We need 200 a year of the member that carries the right half of a robot's load deck. Coordinates in mm: x outward from the robot's centreline, y rearward, z above the floor.

The deck lies on it at z 365, with M6 screws at (175, 256), (175, -90) and (148, -280). Steel posts 25 square end under it at z 362, at (130, -75.5), (183, 185) and (183, 300). A 2 mm steel wall stands at y -90 to -88, with a 20 mm tab at x 145. Ahead of that wall nothing may stand below z 192, where a scanner looks out, yet the front deck screw can bring 400 N.

It also carries an electronics shelf, underside z 195, by M4 screws at (184, -284) and (184, -112). A screwdriver must reach these from above, and unit screws at (182, -257) and (182, -187). A cover ring limits it to x 206, y -299 to 318.

With no post allowed ahead of the wall, this is a cantilever of about 200 mm, and the depth between z 192 and 365 is free. I fold one piece from 3 mm S235: a top flange under the deck, a side wall at x 202 that uses the full 173 mm ahead of the steel wall, and a foot turned inward that carries the shelf. One blank replaces a beam, a gusset and a bracket.

A 148 x 102 mm window lightens the side. The strip below it, 32 mm high, takes half of the 400 N over half the window's length: 200 x 74 / 512 = 29 MPa. Behind the steel wall the side tapers to 45 mm, where the bending is about 40 MPa.

The flange widens inward only at the front post, the tab and the front deck screw. Four 15 mm holes pass the screwdriver. The deck-nut holes are drilled after welding, because welding would shift them.

The flange alone would be too weak at the front deck screw, which stands 54 mm inside the side wall. On the line of the screwdriver holes, x 181, the 400 N have a lever of 33 mm and spread over about 49 mm, of which two holes leave 19: 400 x 33 / (19 x 3² / 6) = 463 MPa, against a yield of 235. So a 25 x 3 mm flat on edge, of the same steel, runs under the flange just behind that screw, at y -271 to -268, from this side wall to 1 mm short of the left girder's. It is welded to this girder first and to the left one in the frame, at its ends and along its rear face, except at the screwdriver holes 0.5 mm behind it. It clears the deck nut, the screwdriver holes and the camera hood, which comes down with the cover and reaches back to y -287. The flange carries the load 9 mm back to the flat at 400 x 9 / (18 x 3² / 6) = 133 MPa, and the flat takes it to the side walls at 400 x 51 / (3 x 25² / 6) = 65 MPa.

The front deck nut is set with a punch 16 mm across and 30 mm long, so that the press passes under the flat. The motor driver, which reaches up to z 348.5 on the steel wall, goes in from above, behind the flat.

The model, in FreeCAD:

```python
"""Right girder, in its place on the robot: the brief's outward x is negative here."""

import FreeCAD as App
import Part
from FreeCAD import Vector

SIDES = (-1, 1)  # right, left
SLOT_BACK = -90
CEILING_Z = 192
DECK_Z = 370
BOND = 0.2  # play of the steel wall's tab in its slot
DECK_T = 5
DECK_HOLES = [(side * x, y) for side in SIDES for x, y in ((175, 256), (175, -90), (148, -280))]
SHEET_T = 2
TOP_Z = DECK_Z - DECK_T  # upper face of the girders
TOP_W, TOP_FRONT, TOP_REAR, TOP_FLANGE, TOP_T = 404, -296, 314, 45, 3
TOP_EDGE = ((160, TOP_REAR), (160, -58), (112, -58), (112, -94), (160, -132), (160, -190), (132, -262), (132, TOP_FRONT))  # a girder's inner edge
ACCESS_X, ACCESS_YS, ACCESS_D = 181, (-260, -184), 15  # a driver reaches the outer screws of shelf, computer and power board through the girders
LEDGE_X, LEDGE_REAR, LEDGE_TOP = 176, SLOT_BACK - 1, CEILING_Z + TOP_T  # each gusset's foot is folded inward and carries the shelf
GUSSET_Z, GUSSET_RUN, GUSSET_WINDOW, WINDOW_R = 200, 90, (-268, -120, 224, 326), 12
TENON = 20
TENON_X = 145
CLINCH_HOLE = {4: 5.4, 6: 8.7}
SHELF_SCREW_X = 184
SHELF_SCREW_YS = (-284, -112)
FLAT_REAR, FLAT_H, FLAT_T, FLAT_GAP = -268, 25, 3, 1  # carries the front deck screws' load to both side walls; the gap is at the left girder


def prism(points, direction):
    return Part.Face(Part.makePolygon(points + points[:1])).extrude(direction)


def bent_block(x, z0, z1, radius):
    """A block from the middle out to x, as long as the girder, with its outer long edges rounded."""
    block = Part.makeBox(x, TOP_REAR - TOP_FRONT, z1 - z0, Vector(0, TOP_FRONT, z0))
    edges = [e for e in block.Edges if e.BoundBox.YLength > 1 and e.CenterOfMass.x > x - 1]
    return block.makeFillet(radius, edges)


def make_left_girder():
    """A folded angle under the deck; its flange deepens into a gusset under the overhang, whose foot carries the shelf."""
    flange_z, outer = TOP_Z - TOP_FLANGE, TOP_W / 2
    girder = bent_block(outer, CEILING_Z, TOP_Z, 2 * TOP_T)
    girder = girder.cut(bent_block(outer - TOP_T, LEDGE_TOP, TOP_Z - TOP_T, TOP_T))
    girder = girder.cut(Part.makeBox(LEDGE_X, TOP_REAR - TOP_FRONT, GUSSET_Z - CEILING_Z, Vector(0, TOP_FRONT, CEILING_Z)))

    corners = ((outer, TOP_FRONT), (outer, TOP_REAR)) + TOP_EDGE
    top = prism([Vector(x, y, 0) for x, y in corners], Vector(0, 0, TOP_Z))
    top = top.makeFillet(WINDOW_R, [e for e in top.Edges if e.BoundBox.ZLength > 1 and e.CenterOfMass.x < outer - 1])
    girder = girder.common(top)

    gusset = ((LEDGE_REAR, CEILING_Z), (TOP_REAR, CEILING_Z), (TOP_REAR, flange_z), (LEDGE_REAR + GUSSET_RUN, flange_z), (LEDGE_REAR, GUSSET_Z))
    cuts = [prism([Vector(0, y, z) for y, z in gusset], Vector(TOP_W, 0, 0))]
    y0, y1, z0, z1 = GUSSET_WINDOW
    window = Part.makeBox(TOP_W, y1 - y0, z1 - z0, Vector(0, y0, z0))
    cuts.append(window.makeFillet(WINDOW_R, [e for e in window.Edges if e.BoundBox.XLength > 1]))

    slot_x, slot_y = TENON + BOND, SHEET_T + BOND
    cuts.append(Part.makeBox(slot_x, slot_y, TOP_T, Vector(TENON_X - slot_x / 2, SLOT_BACK + SHEET_T / 2 - slot_y / 2, TOP_Z - TOP_T)))
    for d, z, places in (
        (CLINCH_HOLE[6], TOP_Z, [(x, y) for x, y in DECK_HOLES if x > 0]),  # drilled through one jig once the frame is welded
        (ACCESS_D, TOP_Z, [(ACCESS_X, y) for y in ACCESS_YS + SHELF_SCREW_YS]),
        (4, LEDGE_TOP, [(SHELF_SCREW_X, y) for y in SHELF_SCREW_YS]),  # M4
    ):
        for x, y in places:
            cuts.append(Part.makeCylinder(d / 2, TOP_T, Vector(x, y, z - TOP_T)))
    for tool in cuts:
        girder = girder.cut(tool)
    return girder.removeSplitter()


def make_right_girder():
    """The left one turned over, with the flat that reaches across to the left one."""
    reach, top = TOP_W / 2 - TOP_T, TOP_Z - TOP_T
    left, corner = FLAT_GAP - reach, TOP_T + 1  # clears the girders' bends
    outline = (
        (left, top - FLAT_H),
        (reach, top - FLAT_H),
        (reach, top - corner),
        (reach - corner, top),
        (left + corner, top),
        (left, top - corner),
    )
    flat = prism([Vector(x, FLAT_REAR, z) for x, z in outline], Vector(0, -FLAT_T, 0))
    girder = make_left_girder().fuse(flat).removeSplitter()
    return girder.mirror(Vector(0, 0, 0), Vector(1, 0, 0))


result = make_right_girder()
Part.show(result)
```
